This piece closes the far end of a linear module and carries its screw's free end. Heights are from the base, sideways places from the centre plane, depths outward from the profile's end.

1. Profile 60 x 60 mm, with M5 threads at ±24.5, heights 36.5 and 53.5. Rod ends with 10 mm washers stand out 8 mm at ±23.5, height 27.
2. Screw: 16 mm, height 45. Its 26 x 8 mm bearing lies at depth 11 to 19 and must slide lengthwise.
3. Cover band: underside at height 58.6, ending at depth 7.5 under a clamp 21.2 wide and 3 thick. A 3 mm pin and M4 set screw press it from the rear, height 62.5, depth 4.
4. Two buffers, 8 x 8.5 mm, at ±14.3, height 38.5, with 2.5 mm of spring.
5. Outer face: 37 mm spigot, 2 mm high, over a 2.5 mm cover; M5 on a 32 mm square.
6. M6 slot nuts, 10.6 mm wide, enter underneath at ±16. The side slots, height 14.5, run on into the block; their M6 hammer nuts, 7.8 mm wide, drop in anywhere and turn.
7. Stall force 2.3 kN; 600 a year.

At 600 a year I mill this from 6061 flat bar; a casting would need its own tool and the same bores. The bearing's bore and the 37 mm recess are cut in one set-up, so an adapter sits true to the screw.

The block is 38 mm long. The 26 mm bore runs 1.3 mm past the bearing, which leaves it room to slide, and the recess is 4.5 mm deep for cover and spigot. Four M5 screws sit in 20 mm deep counterbores in the outer face. Rooms 9.5 mm deep clear the rod ends.

Each buffer is pressed into a 7.5 mm seat, 6 mm down, so 2.5 mm stands out. The first 4 mm of the hole is 11 mm wide, because squeezed rubber has to bulge somewhere.

The band's pocket is 21.4 mm wide and 3.5 mm high, so the clamp slides in above the band. The block's underside is 0.3 mm up, so the module stands on its profile alone.

CAD program (build123d, mm):

```python
"""End block."""

from build123d import *

FRAME = 60
AXIS_Z = 45
CORNER_R = 1
LEAD_IN = 0.4
PITCH = {3: 0.5, 4: 0.7, 5: 0.8, 12: 1, 35: 1.5}
CLEARANCE = {3: 3.4, 4: 4.5, 5: 5.5}
DRILL_POINT = 0.3  # its height, in diameters
RUN_OUT = 3  # pitches of core hole under a blind thread
BLOCK_L, BLOCK_H = 38, 67
BLOCK_LOW_Z = 0.3  # the module stands on its profile alone
RECESS_D, RECESS_DEPTH = 37, 2  # centres an adapter; the motor sits at the module's other end
MOTOR_SQUARE, MOTOR_THREAD = 32, 5
MOTOR_DEPTH = 12
ENTRY_L, SIDE_ENTRY_W = 29.5, 9  # the mounting slots run on into the blocks, without their lips
BASE_ENTRY_W, ENTRY_R = 13, 3.5  # the underside's nuts drop in here and slide into the profile
TIES = [(side * 23.5, 27) for side in (-1, 1)]  # two rods through the profile hold the block at its other end; their nuts and ends stand out here
TIE_ROOM_D, TIE_ROOM_DEPTH = 11, 9.5  # the far block clears them
END_SCREWS = [(side * 24.5, z) for side in (-1, 1) for z in (36.5, 53.5)]  # hold the far block
END_THREAD = 5
END_SINK_D = 9
END_SINK = 20
BUFFERS = [(side * 14.3, 38.5) for side in (-1, 1)]
BUFFER_SEAT_D = 7.5
BUFFER_DEPTH = 6
BUFFER_ROOM_D, BUFFER_ROOM_DEPTH = 11, 4  # squeezed flush, a buffer bulges into this room
PASSAGE_D, RELIEF_D, RELIEF_X = 18, 26, 28.3
CLAMP_POCKET_W, CLAMP_ROOF_Z, CLAMP_POCKET_DEPTH, CLAMP_POCKET_R = 21.4, 62.1, 8, 1.5
SIDE_SLOT_Z, SLOT_8 = 14.5, 8.2
BASE_SLOT_Y, SLOT_6 = 16, 6.2
SIDE_SLOT = (SLOT_8, 2.1, 16.5, 4.7, 7.5)  # slot 8: M6 hammer nuts, 7.8 x 16 x 4.2, drop in anywhere and turn
BASE_SLOT = (SLOT_6, 3, 11.4, 6.5, 9.2)  # slot 6: M6 slot nuts, 17 x 10.6 x 5
LEDGE_Z = 57.5
FLOATING_BEARING = (10, 26, 8)  # 6000
COVER_L = 2.5
COVER_SEAT_X = RECESS_DEPTH + COVER_L
MAGNET_T = 1
TAPE_T = 0.1
BAND_Z = LEDGE_Z + MAGNET_T + TAPE_T
CLAMP_X = BLOCK_L - CLAMP_POCKET_DEPTH / 2
GRUB_THREAD = 4
GRUB_Z = 62.5
GRUB_DEPTH = 13
PUSH_END_Y = -2.5
PUSH_BORE = GRUB_THREAD - PITCH[GRUB_THREAD]
HIGH = (Align.CENTER, Align.CENTER, Align.MAX)
AHEAD = (1, 0, 0)
BACK = (-1, 0, 0)


def facing(normal, points):
    """Places on a face that looks along the normal."""
    return Locations(*[Plane(origin=point, z_dir=normal).location for point in points])


def hole(d, depth, lead_in=0):
    Cylinder(d / 2, depth, align=HIGH, mode=Mode.SUBTRACT)
    if lead_in:
        Cone(d / 2, d / 2 + lead_in, lead_in, align=HIGH, mode=Mode.SUBTRACT)


def pointed_hole(d, depth):
    hole(d, depth)
    with Locations((0, 0, -depth)):
        Cone(0, d / 2, d * DRILL_POINT, align=HIGH, mode=Mode.SUBTRACT)


def tapped_hole(thread, depth):
    hole(thread, depth)
    hole(thread - PITCH[thread], depth + RUN_OUT * PITCH[thread])


def side_slots():
    """Mouths of the mounting slots; each one's local y points into the metal."""
    return [Location((side * FRAME / 2, SIDE_SLOT_Z), side * 90) for side in (-1, 1)]


def base_slots():
    return [Location((side * BASE_SLOT_Y, 0)) for side in (-1, 1)]


def entries():
    """Mouth, width and depth of each slot's run into an end block."""
    return [(place, SIDE_ENTRY_W, SIDE_SLOT[-1]) for place in side_slots()] + [(place, BASE_ENTRY_W, BASE_SLOT[-1]) for place in base_slots()]


def motor_holes():
    return [(side * MOTOR_SQUARE / 2, AXIS_Z + level * MOTOR_SQUARE / 2) for side in (-1, 1) for level in (-1, 1)]


def block_body(rear):
    """What both end blocks share. The outer face lies at x = 0, the profile at x = BLOCK_L; rear is the sign of y on the module's rear side."""
    with BuildPart() as block:
        with BuildSketch(Plane.YZ):
            with Locations((0, (BLOCK_LOW_Z + BLOCK_H) / 2)):
                RectangleRounded(FRAME, BLOCK_H - BLOCK_LOW_Z, CORNER_R)
        extrude(amount=BLOCK_L)
        chamfer(block.faces().sort_by(Axis.X)[0].edges(), LEAD_IN)
        with BuildSketch(Plane.YZ.offset(BLOCK_L)):
            for place, width, depth in entries():
                with Locations(place):
                    RectangleRounded(width, 2 * depth, ENTRY_R)
        extrude(amount=-ENTRY_L, mode=Mode.SUBTRACT)
        with BuildSketch(Plane.YZ.offset(BLOCK_L)) as pocket:  # for the band and its clamp; the floor's corners are run out downward
            with Locations((0, BAND_Z)):
                Rectangle(CLAMP_POCKET_W, CLAMP_ROOF_Z - BAND_Z, align=(Align.CENTER, Align.MIN))
                fillet(pocket.vertices().group_by(Axis.Y)[-1], CLAMP_POCKET_R)
                with GridLocations(CLAMP_POCKET_W - 2 * CLAMP_POCKET_R, 0, 2, 1):
                    Circle(CLAMP_POCKET_R)
        extrude(amount=-CLAMP_POCKET_DEPTH, mode=Mode.SUBTRACT)
        with facing((0, rear, 0), [(CLAMP_X, rear * FRAME / 2, GRUB_Z)]):
            hole(GRUB_THREAD, GRUB_DEPTH)
            pointed_hole(PUSH_BORE, FRAME / 2 - PUSH_END_Y)
        with facing(BACK, [(0, 0, AXIS_Z)]):
            hole(RECESS_D, COVER_SEAT_X, LEAD_IN)
            hole(RELIEF_D, RELIEF_X)
            hole(PASSAGE_D, BLOCK_L)
        with facing(BACK, [(0, y, z) for y, z in motor_holes()]):
            tapped_hole(MOTOR_THREAD, MOTOR_DEPTH)
        with facing(AHEAD, [(BLOCK_L, y, z) for y, z in BUFFERS]):
            hole(BUFFER_ROOM_D, BUFFER_ROOM_DEPTH)
            with Locations((0, 0, -BUFFER_ROOM_DEPTH)):
                hole(BUFFER_SEAT_D, BUFFER_DEPTH - BUFFER_ROOM_DEPTH, LEAD_IN)
    return block.part


with BuildPart() as block:
    add(block_body(-1))
    with facing(BACK, [(COVER_SEAT_X, 0, AXIS_Z)]):  # the floating bearing slides in this bore
        hole(FLOATING_BEARING[1], RELIEF_X - COVER_SEAT_X, LEAD_IN)
    with facing(BACK, [(0, y, z) for y, z in END_SCREWS]):
        hole(END_SINK_D, END_SINK)
        hole(CLEARANCE[END_THREAD], BLOCK_L)
    with facing(AHEAD, [(BLOCK_L, y, z) for y, z in TIES]):
        hole(TIE_ROOM_D, TIE_ROOM_DEPTH)

result = block.part
```
